Two of these tie the side plates of a small wafer-frame rack together at the bottom and keep them parallel. Measure from the bar's mid-length at table level: y along the bar, z up, mm.
- Plates' inner faces: y ±132.
- From below, each plate has a mortise 12.4 wide with a round end reaching y ±142.2 and a ceiling at z 5.5. An M3 thread, 8.5 deep, rises from that ceiling at y ±136.
- Each inner face has a groove 1 deep, from z 5.25 to 9.25.
- The lowest frame's underside is at z 18.44. The bar must not touch the table at z 0.
- Side load: up to 25 N, when all frames lean on one plate.
- Rinsed in deionised water and blown dry.
- 1000 a year.

The plates offer a mortise and a groove, and a T section uses both. Its web, 12 wide, becomes a tenon in the mortise. Its flange, 22 wide and 3.5 thick, enters the grooves by 0.8 mm and keeps the bar from twisting.

The section is constant, so the bar is sawn from 6063-T6 extrusion and only its ends are milled. There the flange is cut off and the web rounded, for an overall length of 284 mm. Both tenons are cut and drilled in one clamping, because the distance between their holes sets how far apart the plates stand.

The underside is at z 1, clear of the table. A countersunk hole in each tenon takes an M3 screw from below and centres it. The web's lower edges have 2 mm chamfers, which leave a flat 8 mm wide for the 6.8 mm countersink. The 25 N side load is trivial for this section.

The part in CadQuery (millimetres):

```python
"""Bottom bar."""

import cadquery as cq

RIB_SPAN = 264
CLEARANCE = {3: 3.4, 4: 4.5}
BAR_W = 22
BAR_LOW = 1
BAR_SEAT = 5.5
BAR_TOP = 9
WEB_W = 12
WEB_CHAMFER = 2
BAR_GROOVE_DEPTH = 1
BAR_SCREW_Y = 136
BAR_CSK = 6.8
BAR_PLAY = 0.2
FLANGE_L = RIB_SPAN + 2 * (BAR_GROOVE_DEPTH - BAR_PLAY)

half = [(WEB_W / 2 - WEB_CHAMFER, BAR_LOW), (WEB_W / 2, BAR_LOW + WEB_CHAMFER), (WEB_W / 2, BAR_SEAT),
        (BAR_W / 2, BAR_SEAT), (BAR_W / 2, BAR_TOP)]

bar = (
    cq.Workplane("XZ")
    .polyline(half + [(-x, z) for x, z in reversed(half)])
    .close()
    .extrude(BAR_SCREW_Y + WEB_W / 2, both=True)
    .edges("|Y and >Z")
    .fillet(1)
    .edges("|Y")
    .filter(lambda e: abs(e.Center().z - BAR_SEAT) < 0.01)
    .fillet(0.4)
)

# Round tenons beyond the flange
tenons = cq.Workplane("XY").slot2D(2 * BAR_SCREW_Y + WEB_W, WEB_W, 90).extrude(BAR_SEAT)
envelope = cq.Workplane("XY").box(BAR_W, FLANGE_L, BAR_TOP, centered=(True, True, False)).union(tenons)

result = (
    bar.intersect(envelope)
    .faces("<Z")
    .workplane(origin=(0, 0, BAR_LOW))
    .pushPoints([(0, -BAR_SCREW_Y), (0, BAR_SCREW_Y)])
    .cskHole(CLEARANCE[3], BAR_CSK, 90)
)
```
